We need a holder for the safety switch behind a cabinet door. The switch is 88 mm tall, 25 mm wide and 13 mm thick, with two M4 fixing holes 78 mm apart on its upright centre line. Its lead is moulded on and leaves the middle of its back.

Take the switch's centre as datum. The flat side of a 70 mm square steel frame post stands 48 mm to the right. The switch's back must lie 30 mm behind the door's outer face; the post runs from 1.5 to 71.5 mm behind that face. The switch works over a gap of 2.5 mm, so it must not shift when someone leans on it. It must be possible to change the switch without threading the lead through anything. Indoors, some dust. 120 a year.

The switch needs a flat face 48 mm from a steel post, so a plain plate welded to the post by its edge is enough. I cut it by laser from 5 mm S235, which welds to the frame and is thick enough for M4 threads, so no nuts are needed behind it.

The plate is 73 mm long: 48 mm to the post and 25 mm past the switch's centre. It is 100 mm tall, 6 mm more than the switch at each end. The two M4 threads sit 39 mm above and below the centre.

The lead leaves the middle of the switch's back, exactly where the plate is. A slot 16 mm wide runs in from the free edge to 8 mm past the centre, so the lead is laid in sideways and the switch comes off with its lead whole. The free corners have a radius of 8 mm, because hands work near them.

The model, in build123d:

```python
"""Interlock tab. The switch's lead is laid in through the slot."""

from build123d import *

UP = (0, 0, 1)


def level(points, z):
    return [(x, y, z) for x, y in points]


POST = 70
TUBE_R = 8
MIDDLE_X = 679
INTERLOCK_X = 596
INTERLOCK_TAB_H = 100
INTERLOCK_TAB_T = 5
INTERLOCK_W = 25
INTERLOCK_BOLTS = [(0, -39), (0, 39)]
SMALL_HOLE = 16


def facing(point, way, x_dir=None):
    """A place whose z axis points along way."""
    return Location(Plane(point, x_dir=x_dir, z_dir=way))


def both(size):
    return (-size / 2, size / 2)


def block(xs, ys, zs, mode=Mode.ADD):
    with Locations((min(xs), min(ys), min(zs))):
        Box(*(abs(b - a) for a, b in (xs, ys, zs)), align=Align.MIN, mode=mode)


def boss(d, starts, way, length, mode=Mode.ADD):
    with Locations(*[facing(start, way) for start in starts]):
        Cylinder(d / 2, length, align=(Align.CENTER, Align.CENTER, Align.MIN), mode=mode)


def bore(d, starts, way, depth):
    boss(d, starts, way, depth, Mode.SUBTRACT)


with BuildPart() as part:
    block((-INTERLOCK_W, MIDDLE_X - POST / 2 - INTERLOCK_X), both(INTERLOCK_TAB_H), (0, INTERLOCK_TAB_T))
    fillet(part.edges().filter_by(Axis.Z).group_by(Axis.X)[0], TUBE_R)
    bore(4, level(INTERLOCK_BOLTS, 0), UP, INTERLOCK_TAB_T)
    with BuildSketch(), Locations((-INTERLOCK_W, 0)):
        SlotCenterToCenter(2 * INTERLOCK_W, SMALL_HOLE)
    extrude(amount=INTERLOCK_TAB_T, mode=Mode.SUBTRACT)

result = part.part
```
